In each finger of a robot hand one link makes the fingertip curl as the knuckle bends. Please design it; we use 4,000 a year.

It joins two hardened 2 mm pins, 32.74 mm apart, and turns on both. One pin crosses a slot 2.8 mm wide, the other a slot 2.6 mm wide. A fixed 3 mm axle also crosses the second slot. With the finger closed, that axle's centre comes to 3.84 mm from the line between the pins, about 3.4 mm short of the pin. A return spring of 0.45 mm wire hooks onto that same pin, beside the link. With the finger closed, the near edge of its coil comes to 1.74 mm from the line between the pins.

The grip puts up to 200 N of thrust on the link, end to end. It has to last 100,000 grips, greased, indoors. Play at the pins shows directly at the fingertip.

This is a short strut with two wearing eyes. A flat strip does the job, and hard 301 stainless can run directly on the hardened pins without bushes. I laser-cut the outline, then drill and ream both eyes in a jig, because a cut edge is too rough for a bearing and the jig fixes the centre distance.

- Thickness is 1.5 mm, which leaves 0.55 mm a side in the narrower slot. The spring's wire takes 0.45 mm of one side, so 0.1 mm stays free there and the strip can't be much thicker.
- Width is 3 mm. Beside the axle that leaves 3.84 - 1.5 - 1.5 = 0.84 mm, and beside the spring's coil 1.74 - 1.5 = 0.24 mm, which is the tightest spot.
- Stress in the bar is 200 / (3 × 1.5) = 44 MPa. It would buckle sideways at about π² × 190,000 × 0.84 / 32.7² = 1,470 N, seven times the load.
- The eyes are 3.8 mm across with 2.03 mm bores, so 0.9 mm of metal surrounds each pin. Radii of 2 mm lead from eye to bar.

The part in CadQuery (millimetres):

```python
"""Finger link."""

import math
import cadquery as cq

PIN_D = 2
EYE_PLAY = 0.03
BUSH_EDGE = 0.1
LINK_T, LINK_W = 1.5, 3
BASE_L = 34.5
ANCHOR = (-4.9, -1.1)
TIP_PIN = (3.3, -3.9)
LINK_EYE_R = 1.9


def plus(a, b):
    return (a[0] + b[0], a[1] + b[1])


FINGER_LINK_L = math.dist(ANCHOR, plus(TIP_PIN, (0, BASE_L)))

length = FINGER_LINK_L
eye = LINK_EYE_R
half_w = LINK_W / 2
neck = math.sqrt(eye**2 - half_w**2)  # from the eye's centre to where the bar meets it

bar = (
    cq.Workplane("XY")
    .moveTo(half_w, neck)
    .lineTo(half_w, length - neck)
    .threePointArc((0, length + eye), (-half_w, length - neck))
    .lineTo(-half_w, neck)
    .threePointArc((0, -eye), (half_w, neck))
    .close()
    .extrude(LINK_T)
    .edges("|Z")
    .fillet(2)
    .faces(">Z")
    .workplane(origin=(0, 0, LINK_T))
    .pushPoints([(0, 0), (0, length)])
    .cskHole(PIN_D + EYE_PLAY, PIN_D + EYE_PLAY + 2 * BUSH_EDGE, 90)
)

result = bar
```
